On the open deck of a field robot a 480 g wireless router, 128 mm high, has to stand above other electronics, on four M5 standoffs that leave the space under it free. Taking the middle of the router's base as the datum, that base is 184 mm wide and 44 deep with M4 threads at (±60, 0), and the standoffs end at (±86, 32) and (±86, 56), all behind it. Rough ground may shake it with 5 g. Yearly need: 150.

The router overhangs its supports, so the shelf is a short cantilever. At 5 g the load is 0.48 × 9.81 × 5 = 24 N. Up and down, 32 mm in front of the first standoffs, it bends the plate with 0.75 N m. Fore and aft it acts at half the router's height and gives 24 × 0.064 = 1.5 N m, to which the router's weight adds 0.15. The standoffs hold the plate only near its sides. Even if just 16 mm of its width at each side, less the 5.5 mm hole, took these 1.7 N m, a flat 3 mm sheet would see 1700 / (2 × 10.5 × 3² / 6) = 54 MPa. In the H32 temper 5052 yields at about 160 MPa or more, so it needs no folds or ribs.

I have it laser-cut from 5052 aluminium, which suits the open deck, and powder-coated. It reaches 2 mm past the router in front and at the sides, and 8 mm past the standoffs' centres behind. The router is screwed on from below before the shelf goes on its standoffs. Their button heads, 9.5 mm wide, then stay 5 mm clear of the router's back, so a key reaches them.

The model, in CadQuery:

```python
"""Router shelf. The origin lies on its underside, 3 mm below the middle of the router's base; y points to the back."""

import cadquery as cq

CLEAR = {3: 3.4, 3.5: 4, 4: 4.5, 5: 5.5, 6: 6.6, 8: 9}
SHEET = 3
ROUTER = (184, 44, 128)
ROUTER_AT = (-49, -580)
STANDOFFS = [(ROUTER_AT[0] + x, ROUTER_AT[1] + y) for x in (-86, 86) for y in (32, 56)]
ROUTER_SCREW_X = 60

ROUTER_SCREWS = [(-ROUTER_SCREW_X, 0), (ROUTER_SCREW_X, 0)]


def shifted(points, by):
    return [(x + by[0], y + by[1]) for x, y in points]


shelf = (
    cq.Workplane("XY")
    .center(0, 20)
    .rect(ROUTER[0] + 4, 88)
    .extrude(SHEET)
    .edges("|Z")
    .fillet(6)
)
shelf = (
    shelf.cut(
        cq.Workplane("XY")
        .pushPoints(shifted(STANDOFFS, (-ROUTER_AT[0], -ROUTER_AT[1])))
        .circle(CLEAR[5] / 2)
        .extrude(SHEET)
    )
    .cut(
        cq.Workplane("XY")
        .pushPoints(ROUTER_SCREWS)
        .circle(CLEAR[4] / 2)
        .extrude(SHEET)
    )
)

result = shelf
```
